At the tail of a small quadcopter, one bracket holds the video antenna's mast and a satellite receiver. It hangs under a 1.5 mm plate on two M2 screws, 16 mm apart. The plate has a notch between them, 9.2 mm wide and open to the rear.

The mast leans back 24 degrees, and its axis crosses the plate's underside 1.5 mm behind the line of the screws. A soft tube of 6 mm outside diameter surrounds the antenna's 3.2 mm stem; both stand in this piece, and the antenna's thin coaxial lead with its plug comes up from below. The receiver, 15.6 mm square, lies flat 18 mm behind the screws, sky side up, and its four wires, which end in a plug of 6 x 2.8 mm, also come from below. If the aircraft lies on its back, 3.4 N may push across the antenna's tip, about 79 mm above the plate's underside along the mast. Dry outdoor use, 200 a year.

A leaning socket, a flat tray and nut pockets in one small piece suit powder printing in PA12; 200 a year would not repay a mould.

The socket is 5.8 mm in bore and 10 mm deep, so it grips the 6 mm tube by 0.2 mm. Its boss is 8.4 mm outside and passes through the plate's notch with 0.4 mm a side. Where the boss leaves the block, the tip load gives 3.4 × 79 = 269 N mm on a section modulus of 45 mm³, or 6 MPa, which PA12 bears easily. A slot of 4 x 2.2 mm in the socket's floor passes the coaxial plug and leaves ledges for tube and stem.

The block under the plate is 4.4 mm thick, with hexagon pockets 1 mm deep that keep the nuts from turning. Behind it the tray thins to 2 mm, since it carries only the receiver, and has a 7 x 3.2 mm opening for the wires and their plug.

CAD program (FreeCAD, mm):

```python
"""Tail bracket. A block under the main plate's tail, the mast's socket and the satellite receiver's tray; z = 0 underneath.

The plate's underside is at z = 4.4, the screws are at y = 44.5, and +y points to the rear."""

import math

import FreeCAD as App
import Part
from FreeCAD import Vector

PLATE_T = 1.5
STANDOFF_L = 18
BELLY_Z = 10.5
STANDOFF_Z = BELLY_Z + PLATE_T
MAIN_Z = STANDOFF_Z + STANDOFF_L
TAIL_BOLT = (8, 44.5)
SLEEVE_LEAD_IN = 0.4
MAST_Y = 44
MAST_LEAN = 24
MAST_FLOOR, MAST_SOCKET_TOP, MAST_SOCKET_D, MAST_BOSS_D, MAST_SLOT = 3, 13, 5.8, 8.4, (4, 2.2)
TAIL_Z = 25.6
TAIL_T = 2
TAIL_FRONT = 40
TAIL_STEP = 52
TAIL_END = 72
TAIL_POCKET, GPS_SLOT_Y = 1, 52.2


def both(*points):
    """Each point and its twin on the other side."""
    return [(side * p[0], *p[1:]) for p in points for side in (1, -1)]


def rounded(corners):
    """A face through corners (x, y, radius)."""
    points = [Vector(x, y, 0) for x, y, radius in corners]
    arcs = []
    for i, p in enumerate(points):
        radius = corners[i][2]
        u = (points[i - 1] - p).normalize()
        v = (points[(i + 1) % len(points)] - p).normalize()
        half_angle = u.getAngle(v) / 2
        setback = radius / math.tan(half_angle)
        middle = p + (u + v).normalize() * (radius / math.sin(half_angle) - radius)
        arcs.append((p + u * setback, middle, p + v * setback))
    edges = []
    for i, arc in enumerate(arcs):
        edges.append(Part.LineSegment(arcs[i - 1][2], arc[0]).toShape())
        edges.append(Part.Arc(*arc).toShape())
    return Part.Face(Part.Wire(edges))


def symmetric(half):
    return rounded(half + [(-c[0], *c[1:]) for c in reversed(half)])


mast = App.Placement(Vector(0, MAST_Y, 0), App.Rotation(Vector(1, 0, 0), -MAST_LEAN))
r, c = MAST_SOCKET_D / 2, SLEEVE_LEAD_IN

boss = Part.makeCylinder(MAST_BOSS_D / 2, MAST_SOCKET_TOP)
boss.Placement = mast
boss = boss.common(Part.makeBox(40, 40, 20, Vector(-20, MAST_Y - 20, 0)))

tail = symmetric([(11.5, TAIL_FRONT, 2), (11.5, TAIL_STEP - 2, 2), (9.5, TAIL_STEP + 1, 2), (9.5, 62, 3), (14, 67, 1.5), (11, TAIL_END, 2)])
tail = tail.extrude(Vector(0, 0, TAIL_T))
block = symmetric([(11.5, TAIL_FRONT, 2), (11.5, TAIL_STEP - 3, 2)])
block = block.extrude(Vector(0, 0, MAIN_Z - TAIL_Z))
bracket = boss.multiFuse([tail, block]).removeSplitter()

socket = Part.makeCylinder(r, MAST_SOCKET_TOP - c - MAST_FLOOR, Vector(0, 0, MAST_FLOOR))
socket = socket.fuse(Part.makeCone(r, r + c, c, Vector(0, 0, MAST_SOCKET_TOP - c)))
socket.Placement = mast
bracket = bracket.cut(socket)

slot_h = 2 * MAST_FLOOR + 1
slot = Part.makeBox(*MAST_SLOT, slot_h, Vector(-MAST_SLOT[0] / 2, -MAST_SLOT[1] / 2, -slot_h / 2))
slot.Placement = mast
bracket = bracket.cut(slot)

# passes the satellite receiver's plug
gps_slot = symmetric([(3.5, GPS_SLOT_Y - 1.6, 0.5), (3.5, GPS_SLOT_Y + 1.6, 0.5)])
bracket = bracket.cut(gps_slot.extrude(Vector(0, 0, TAIL_T)))

hex_r = 4.3 / 2 / math.cos(math.radians(30))
for x, y in both(TAIL_BOLT):
    corners = [Vector(x + hex_r * math.cos(math.radians(60 * i)), y + hex_r * math.sin(math.radians(60 * i)), 0) for i in range(6)]
    pocket = Part.Face(Part.makePolygon(corners + corners[:1])).extrude(Vector(0, 0, TAIL_POCKET))
    bracket = bracket.cut(pocket)
    bracket = bracket.cut(Part.makeCylinder(1.2, MAIN_Z - TAIL_Z, Vector(x, y, 0)))

result = bracket.removeSplitter()
Part.show(result)
```
